A drone's lift motor has its magnets outside, in a steel ring of 80 mm outer and 76.4 mm inner diameter, and this part joins that ring to the propeller; 240 are needed a year. Heights count from the motor's foot: the ring's top is at 20 mm, its magnets end at 18 mm, the coils end at 21 mm and 35 mm radius, a fixed 29 mm tower ends at 22 mm, and the propeller's hub sits at 32 mm with four M3 screws on a 20 mm circle. A 12 mm steel shaft with a 14 mm head, 2 mm high and flush with the propeller's seat, passes through the middle, and its 10 mm pilot above the head centres the propeller. A wave washer lies between this part and the upper bearing's inner ring, whose top is at 21 mm; it needs a height of 1.5 mm to preload the bearings with 30 N. This part passes on 2.3 N m and 64 N of upward pull at 3,300 rpm, and the coils below need air.

Ring, shaft and propeller must share one axis, so the bell is turned from 6061 bar, with the ring's spigot and the shaft's seat cut in one chucking. Windows and threads are milled afterwards.

The underside lies at 22.5 mm: 1.5 mm over the coils, 0.5 mm over the tower, and 1.5 mm over the bearing, as the wave washer needs. A 1.8 mm spigot of 76.35 mm enters the magnet ring with room for adhesive, and stops 0.2 mm above the magnets. The shaft's seat is 11.97 mm, for a press fit, under a 14.2 mm pocket for its head. A 29 mm hub rises to the propeller and is tapped right through, 9.5 mm, for its screws.

Six windows let air through to the coils and leave spokes 3.5 mm wide. Torque puts 2.3 / 0.0355 / 6 = 11 N on each spoke's outer end. Even as a free 12.5 mm cantilever, 2.4 mm thick there, it sees under 30 MPa. The disc thins from 4 mm at the hub toward the rim, where less bending remains.

The part in CadQuery (millimetres):

```python
"""Motor bell."""

import math
import cadquery as cq

MOTOR_D, MOTOR_H = 80, 32
RING_BORE = 76.4
RING_Z = 6
RING_H = 14
BEARING_BORE = 12
BELL_UNDER, BELL_TOP, BELL_HUB_D, BELL_SPIGOT, BELL_SPIGOT_BORE = 22.5, 26.5, 29, 1.8, 73.8
BELL_WINDOWS, BELL_WINDOW_RADII, BELL_SPOKE, WINDOW_CORNER = 6, (23, 35.5), 3.5, 2.5
SHAFT_HEAD_D = 14
SHAFT_HEAD_H = 2
TIGHT, BOND_PLAY = 0.03, 0.05
PROP_PCD = 20


def polar(radius, degrees):
    return radius * math.cos(math.radians(degrees)), radius * math.sin(math.radians(degrees))


def sector_window(inner, outer, degrees, spoke=0):
    """A window between two radii, centred on +x, with round corners; a spoke narrows it on both sides."""
    a_inner, a_outer = [degrees / 2 - math.degrees(math.asin(spoke / 2 / r)) for r in (inner, outer)]
    return (
        cq.Workplane("XY")
        .moveTo(*polar(inner, -a_inner))
        .lineTo(*polar(outer, -a_outer))
        .threePointArc((outer, 0), polar(outer, a_outer))
        .lineTo(*polar(inner, a_inner))
        .threePointArc((inner, 0), polar(inner, -a_inner))
        .close()
        .extrude(MOTOR_H)
        .edges("|Z")
        .fillet(WINDOW_CORNER)
    )


def round_pattern(diameter, count=4, start=45):
    return [polar(diameter / 2, start + 360 * k / count) for k in range(count)]


RING_TOP = RING_Z + RING_H
BELL_CROWN = [(BELL_HUB_D / 2, MOTOR_H), (BELL_HUB_D / 2, BELL_TOP + 2), (BELL_HUB_D / 2 + 2, BELL_TOP + 0.5), (BELL_WINDOW_RADII[0] - 1, BELL_TOP),
              (MOTOR_D / 2 - 1.5, BELL_UNDER + 2), (MOTOR_D / 2, BELL_UNDER + 0.5), (MOTOR_D / 2, RING_TOP)]
BELL_RIM = [((RING_BORE - BOND_PLAY) / 2, RING_TOP), ((RING_BORE - BOND_PLAY) / 2, RING_TOP - BELL_SPIGOT + 0.3),
            ((RING_BORE - BOND_PLAY) / 2 - 0.3, RING_TOP - BELL_SPIGOT)]
BELL_BORE = BEARING_BORE - TIGHT

head = SHAFT_HEAD_D / 2 + 0.1
bell = (
    cq.Workplane("XZ")
    .polyline([*BELL_CROWN, *BELL_RIM, (BELL_SPIGOT_BORE / 2, RING_TOP - BELL_SPIGOT), (BELL_SPIGOT_BORE / 2, BELL_UNDER),
               (BELL_BORE / 2, BELL_UNDER), (BELL_BORE / 2, MOTOR_H - SHAFT_HEAD_H), (head, MOTOR_H - SHAFT_HEAD_H), (head, MOTOR_H)])
    .close()
    .revolve(360, (0, 0, 0), (0, 1, 0))
)

window = sector_window(*BELL_WINDOW_RADII, 360 / BELL_WINDOWS, BELL_SPOKE)
for k in range(BELL_WINDOWS):
    bell = bell.cut(window.rotate((0, 0, 0), (0, 0, 1), 360 * k / BELL_WINDOWS))

bell = bell.cut(cq.Workplane("XY").pushPoints(round_pattern(PROP_PCD)).circle(3 / 2).extrude(MOTOR_H))

result = bell
```
